Two of a floor robot's commands share one oblong key in its top. Heights are from the floor; the key's centre is the datum in plan, its long axis y. All in mm.

- It shows through an opening 13.4 × 34.4 with round ends, in a plate from z 77 to 79.
- Under the plate is a pocket 15.6 × 36.6, with a ledge at z 74.9 round a hole 12 × 33.
- Two sealed switches stand below at y ±10, on a circuit board at z 59.6, their tops at z 64.6. Each trips after 0.25 of travel at 2.5 N.
- Pressing either end must work that end's switch.
- A status light in the middle has to be seen from above.
- The key mustn't fall out, and should be felt by a fingertip.
- Splashes and wet fingers; 30,000 a year.

A single loose ABS moulding can serve both switches, because it rocks when one end is pressed. It needs no hinge or spring; the switches carry it.

The visible part is 13 × 34 mm, 0.2 mm clear of the plate all round, and stands 0.6 mm proud so that a finger finds it. A flange 1 mm wider on every side stays under the plate with 0.3 mm of play. Below it there is 0.8 mm to the ledge, well past the switches' trip point.

Two stems, 2.8 mm across at the root, bridge the 13.4 mm from the key's roof to the switches. The key is hollow underneath, which leaves a 1.6 mm roof. Solid stems would be thicker than that and leave sink marks in the visible top, so each is a cross of ribs 0.9 mm thick at the root, a little over half the roof. A 1.6 mm hole in the middle lets the light through. Left open, it would let splashes drip onto the board and show the light only from almost straight above, so it is filled with milky UV-curing resin, which shuts it and spreads the light. The resin is dosed from behind, with the key face down on a silicone mat, so that it sets flush with the top. Water still gets in by the gap round the key and drips through the ledge's hole. The board's designer is therefore asked for a clear protective coating round the switches and the light, 22 × 43 mm, which is 5 mm more than the hole on every side, and kept off the switches' plungers. The mould is gated at the flange, where the plate hides the mark.

CAD program (FreeCAD, mm):

```python
"""Key pad. z counts from the floor; the key's centre lies at x = 0, y = -98."""

import math

import FreeCAD as App
import Part
from FreeCAD import Vector

DRAFT = 0.6
DECK = 77
PLATE_TOP = 79
KEY_PAD_Y, KEY_PAD_L, KEY_PAD_W = -98, 34, 13
KEY_FLANGE = DECK - 1.3
KEY_PLAY = 0.3
KEY_SWITCHES = [(0, KEY_PAD_Y - 10), (0, KEY_PAD_Y + 10)]
BOARD_Z, BOARD_T = 58, 1.6


def oval(more, start, end, draft):
    """The key's outline, grown by more, from start up to end; it narrows by the draft angle."""
    height = end - start
    r1 = KEY_PAD_W / 2 + more
    r2 = r1 - height * math.tan(math.radians(draft))
    half = (KEY_PAD_L - KEY_PAD_W) / 2

    profile = Part.makePolygon([
        Vector(-r1, KEY_PAD_Y - half, start),
        Vector(r1, KEY_PAD_Y - half, start),
        Vector(r2, KEY_PAD_Y - half, end),
        Vector(-r2, KEY_PAD_Y - half, end),
        Vector(-r1, KEY_PAD_Y - half, start),
    ])
    middle = Part.Face(profile).extrude(Vector(0, 2 * half, 0))

    centre = Vector(0, KEY_PAD_Y + half, start)
    if draft:
        back = Part.makeCone(r1, r2, height, centre, Vector(0, 0, 1), 180)
    else:
        back = Part.makeCylinder(r1, height, centre, Vector(0, 0, 1), 180)
    front = back.rotated(Vector(0, KEY_PAD_Y, 0), Vector(0, 0, 1), 180)
    return middle.multiFuse([back, front]).removeSplitter()


def rect(w, h, place, z):
    x, y = place
    return Part.makePolygon([
        Vector(x - w / 2, y - h / 2, z),
        Vector(x + w / 2, y - h / 2, z),
        Vector(x + w / 2, y + h / 2, z),
        Vector(x - w / 2, y + h / 2, z),
        Vector(x - w / 2, y - h / 2, z),
    ])


def bar(w, h, place, start, end, draft=DRAFT):
    """A rectangular bar from start to end that narrows by the draft angle."""
    inset = 2 * abs(end - start) * math.tan(math.radians(draft))
    return Part.makeLoft([rect(w, h, place, start), rect(w - inset, h - inset, place, end)], True, True)


stems = KEY_SWITCHES

switch_top = BOARD_Z + BOARD_T + 5
cap = oval(1, KEY_FLANGE, DECK - KEY_PLAY, 0)
cap = cap.fuse(oval(0, DECK - KEY_PLAY, PLATE_TOP + 0.6, 1)).removeSplitter()
top_edges = [e for e in cap.Edges if e.BoundBox.ZMin > PLATE_TOP + 0.6 - 0.01]
cap = cap.makeChamfer(0.4, top_edges)
cap = cap.cut(oval(-1.5, KEY_FLANGE, PLATE_TOP - 1, 1))

# crosses, which leave no sink marks in the top
bars = []
for place in stems:
    bars.append(bar(2.8, 0.9, place, PLATE_TOP - 1, switch_top))
    bars.append(bar(0.9, 2.8, place, PLATE_TOP - 1, switch_top))
cap = cap.multiFuse(bars).removeSplitter()

# the status light shines through here; filled flush with milky resin after moulding
cap = cap.cut(Part.makeCylinder(1.6 / 2, 1.6, Vector(0, KEY_PAD_Y, PLATE_TOP - 1)))

result = cap
Part.show(result)
```
